Seals an end plate on a robot's camera housing; each housing has two ends. 240 a year.

- Datum: the centre of the housing's end.
- End plate: aluminium, 92 mm square, 4 mm thick, held by M3 screws at (±41, ±41).
- Housing: the plate lies in a recess 92.4 mm square and 5 mm deep, its corners rounded by 4.2 mm. Behind it the walls reach inward to 44 mm from the centre on three sides and to 36 on the fourth. Bosses round the screws fill the corners, inward to 37 mm.
- The gap between plate and housing is 0.8 mm.
- The middle stays open for a lens and its window, 46 mm across.
- One plate in four also carries two lamps, at (±27, 33). Their collars, 17 mm across and 3 mm deep, lie against the plate's inside, in the gasket's plane.
- Rain and jets, IP65, -25 to +60 °C, sun on the edge.

EPDM suits weather and stays soft at -25 °C. A solid 1 mm sheet in the 0.8 mm gap would be squeezed by a fifth, enough to seal near the screws. Between them, 82 mm apart, solid rubber would bow the plate. At 60 Shore A it pushes with about 3 N/mm on a 2 mm land, which would lift the middle of an edge by some 0.1 mm, half the squeeze. On the fourth side the frame is backed over its whole width and would push several times as hard, so the middle there could leak.

So the sheet is soft closed-cell EPDM, 1.5 mm thick. Squeezed to 0.8 mm it pushes with about 0.5 N/mm, and the plate bows by only some 0.02 mm. On the fourth side it presses on 3.5 mm instead of 2, with about 0.9 N/mm, and the plate bows by some 0.03 mm. Both are small beside the squeeze of 0.7 mm. The screws are tightened until the plate lies 0.2 mm below the housing's rim.

The outside matches the plate, 92 mm square, so the ring is stuck on edge to edge and enters the recess with it.

The frame is 3.5 mm wide. On three sides the housing's wall gives it only about 2 mm to press on, and the rest overhangs inward. In the soft sheet the ring is too limp to stay on such a land by itself. So the sheet has an adhesive back, which holds the ring to the plate.

The corners need more. A square inner corner would fall 1.5 mm beyond the screw's centre and cut the hole open. I round the inside by 16 mm, which leaves 2.8 mm of rubber inside each 3.4 mm hole. The bosses back at least 2.3 mm of it.

The lamps set the size of the opening. Their collars reach 33 + 8.5 = 41.5 mm from the centre. An opening of 82 mm would reach only 41, and each collar would run 0.5 mm into the rubber. So the opening is 85 mm square, which clears them by about 1 mm.

It is cut flat from sheet, and all four are alike.

The part in CadQuery (millimetres):

```python
"""Camera gasket."""

import cadquery as cq

CLEAR = {3: 3.4, 4: 4.5, 5: 5.5, 6: 6.6, 8: 9}
GASKET = 1.5  # soft closed-cell EPDM with an adhesive back, free; 0.8 fitted
FACE_SIDE = 92
FACE_SCREW = 41


def slab(side, radius, height):
    """A square plate on the XY plane with rounded corners."""
    return cq.Workplane("XY").rect(side, side).extrude(height).edges("|Z").fillet(radius)


opening = slab(FACE_SIDE - 7, 16, GASKET)  # clears the lamps' collars
screws = (
    cq.Workplane("XY")
    .rarray(2 * FACE_SCREW, 2 * FACE_SCREW, 2, 2)
    .circle(CLEAR[3] / 2)
    .extrude(GASKET)
)

gasket = slab(FACE_SIDE, 4, GASKET).cut(opening).cut(screws)

result = gasket
```
